- Holds two horizontal decks apart in the chassis of a wheeled service robot. Four pillars stand on each of two levels.
- The decks are flat metal plates 4.76 mm thick, with facing surfaces 142 mm apart. All four pillars on a level must match in length, or the deck above will rock.
- Each deck has a 6.6 mm hole on the pillar's axis. An M6 × 16 button-head screw comes through it from the far side.
- Load: a quarter of a 55 kg loaded robot, about 135 N in compression, with light side loads when it brakes.
- The decks come apart for service.
- Dry indoor use.
- Eighty a year.

135 N is very little for a metal bar, so the joint at each end sets the diameter, not the stress. A 16 mm bar leaves a flat ring 15 mm across round a 6.6 mm deck hole, a broad seat that helps keep the pillar upright when the robot brakes. At the threaded ends the load gives under 1 MPa.

Aluminium 6061 bar is turned to 142 mm, with both ends faced square, so length and squareness come from the lathe. The edges have 0.5 mm chamfers.

Both ends are tapped M6, 15 mm deep. The screw passes 4.76 mm of deck and enters 11.2 mm, nearly twice its diameter, which suits a soft metal that is unscrewed for service. The tapping hole runs 3 mm deeper than the thread. The ends are alike, so the pillar cannot go in upside down.

The model, in CadQuery:

```python
"""Pillar."""

import cadquery as cq

TIER = 142
PILLAR_D = 16
PITCHES = {3: 0.5, 4: 0.7, 5: 0.8, 6: 1, 8: 1.25, 10: 1.5}
LEAD_IN = 0.5


def tapped_hole(size, length):
    """The thread, and the tap drill's hole three pitches deeper."""
    drill = round(size - PITCHES[size], 1)
    depth = length + 3 * PITCHES[size]
    return (
        cq.Workplane("XZ")
        .polyline([
            (0, 0),
            (size / 2, 0),
            (size / 2, length),
            (drill / 2, length),
            (drill / 2, depth),
            (0, depth + 0.3 * drill),
        ])
        .close()
        .revolve(360, (0, 0), (0, 1))
    )


diameter = PILLAR_D
length = TIER
thread = 6

hole = tapped_hole(thread, 2.5 * thread)

result = (
    cq.Workplane("XY")
    .circle(diameter / 2)
    .extrude(length)
    .edges("%CIRCLE")
    .chamfer(LEAD_IN)
    .cut(hole)
    .cut(hole.rotate((0, 0, 0), (1, 0, 0), 180).translate((0, 0, length)))
)
```
